A foam fin stands across each wing tip of a drone, and its joint needs a brace against being pushed sideways. Two per aircraft, 4,000 a year.

Datum: aircraft centreline (x outward) and chord plane (z up), in the cross-section 313 behind the nose. The wing ends at x 408. Its top is at z 9.0 at x 383 and at z 8.7 at the tip. A slot 2.1 wide is open at the top and runs from x 370 out through the tip, with its floor at z -2. The fin's inner face lies at x 415 and the inside of its outer cover at x 425.8. The fin rises to z 114, and a slot can be let into its inner face up to z 35.

A bad landing pushes the fin's rear edge sideways with 5 N, 82 above the chord plane. The brace must not stand out into the airflow.

The push wants to fold the fin over the wing tip, so the brace is a flat angle standing across the joint. One leg lies in the wing and the other rises in the fin. I cut it by laser from 2 mm plywood, which glues well to foam and fits the 2.1 mm slots.

The wing leg starts at x 383, which gives 25 mm of glue length inside the tip. Its top follows the wing's skin and stands no more than 0.4 mm proud. The fin leg rises to z 29 and ends at x 422, short of the cover.

The weakest place is the foot of the fin leg, 7.3 mm wide. If the key took the whole push alone, 5 N x 73 mm on 17.8 mm³ would give 21 N/mm². That is about half of what such plywood bears, and the glued foam shares the load.

The model, in FreeCAD:

```python
"""Fin key, drawn flat: x is outward from the centreline, y is up from the chord plane (the brief's z), and the thickness runs along z.
KEY_Y, the y in skin_z and the wing's edges (ROOT_LE, TIP_LE, TRAILING and what leading gives) are counted aft from the nose."""

import math
import FreeCAD as App
import Part
from FreeCAD import Vector

PLY = 2  # thickness of the plywood
ROOT_LE, TIP_LE, TRAILING = 80, 246, 391
TIP_X = 408
UPPER = 0.06  # height of the upper skin, in chords
EDGE = 3  # thickness of the trailing edge
KEY_Y = 313
KEY_X = (383, 415.5, 422)
KEY_FOOT = -2
KEY_TOP = 29


def leading(x):
    return ROOT_LE + (TIP_LE - ROOT_LE) * abs(x) / TIP_X


def fullness(u):
    """The NACA four-digit thickness at the share u of the chord; 1 at the thickest place."""
    return 10 * (0.2969 * math.sqrt(u) - 0.126 * u - 0.3516 * u ** 2 + 0.2843 * u ** 3 - 0.1036 * u ** 4)


def skin_z(x, y, height=UPPER):
    """The distance of the wing's upper or lower face from the chord plane."""
    chord = TRAILING - leading(x)
    u = (y - leading(x)) / chord
    return height * chord * fullness(u) + EDGE / 2 * u


def outline(corners):
    """A flat face through the corners."""
    points = [Vector(x, y, 0) for x, y in corners]
    return Part.Face(Part.makePolygon(points + points[:1]))


inner, corner, outer = KEY_X
key = outline([
    (inner, KEY_FOOT),
    (outer, KEY_FOOT),
    (outer, KEY_TOP),
    (corner, KEY_TOP),
    (corner - 0.8, skin_z(TIP_X, KEY_Y) + 0.3),
    (inner, skin_z(inner, KEY_Y) + 0.2),
]).extrude(Vector(0, 0, PLY))

result = key
Part.show(result)
```
